Plastic caps close both ends of a car charger's aluminium tube, outdoors. A gasket at each end keeps out rain and dust to IP54.

- Datum: middle of the tube's front face, seen in plan; y toward the back.
- Tube outline: corners at (±105, 0), (±105, 38), (±61, 72); radii 20 mm in front, 12 mm elsewhere. Walls 3 mm.
- Stripe: a plastic strip in a recess 1.5 mm deep in the tube's front, which runs out at both ends, from x = -75 to -43 at the lower end and to -52 at the upper. The aluminium behind it is 2.5 mm thick.
- Both ends are cut parallel, falling 20° toward the back.
- Groove in each cap: in plan its walls lie 0.5 mm and 3.7 mm inside the tube's outline.
- Closed on its hard stops, the groove is 2.1 mm deep, square to the slope.
- Squeeze: 25 to 40%.
- The upper cap is fitted with its groove facing down, and the gasket must not drop out.
- One shape for both ends; two per charger, 40,000 a year.

The groove closes to 2.1 mm, so I take 3 mm closed-cell EPDM foam: (3 - 2.1) / 3 = 30% squeeze, inside the range asked for. It is self-adhesive, which keeps it in the upper cap while that is lowered on.

Each gasket is die cut as one closed ring, so there is no joint to leak. It keeps 0.1 mm from each groove wall in plan and bears on 2.4 mm of the tube's 3 mm wall. Behind the stripe the aluminium starts 1.5 mm in, and the ring reaches 3.6 mm in, so it still bears on 3.6 - 1.5 = 2.1 mm of the tube there.

The ring lies on the slope but is cut flat, so its outline has to be stretched from front to back: 70.8 / cos 20° = 75.3 mm. Cut to the plan shape, it would be 4.5 mm too short for the groove. The width stays 208.8 mm.

Both ends slope alike and the outline is the same left and right. Turned over, the same ring therefore fits the other cap.

The part in OpenSCAD (millimetres):

```openscad
// Cap gasket.

$fn = 96;

WIDTH = 210;
DEPTH = 72;
SIDE = 38;
BACK = 122;
FRONT_R = 20;
REAR_R = 12;
MITRE = 20;
PROUD = 0.5;
LIP = 1;
FOAM = 3;
FOAM_W = 3;
GROOVE_OUT = LIP - PROUD;
GROOVE_IN = LIP - PROUD + FOAM_W + 0.2;

// The housing's section.
module outline(inset = 0) {
    offset(delta = -inset)
        intersection() {
            offset(r = REAR_R) offset(delta = -REAR_R)
                polygon([
                    [WIDTH / 2, 0], [WIDTH / 2, SIDE], [BACK / 2, DEPTH],
                    [-BACK / 2, DEPTH], [-WIDTH / 2, SIDE], [-WIDTH / 2, 0]
                ]);
            hull() {
                for (x = [-1, 1])
                    translate([x * (WIDTH / 2 - FRONT_R), FRONT_R])
                        circle(r = FRONT_R);
                translate([-WIDTH / 2, FRONT_R])
                    square([WIDTH, DEPTH]);
            }
        }
}

// A section where it meets the plane of the mitre, laid flat.
module mitred() {
    scale([1, 1 / cos(MITRE)])
        children();
}

linear_extrude(height = FOAM, center = true)
    difference() {
        mitred() outline(GROOVE_OUT + 0.1);
        mitred() outline(GROOVE_IN - 0.1);
    }
```
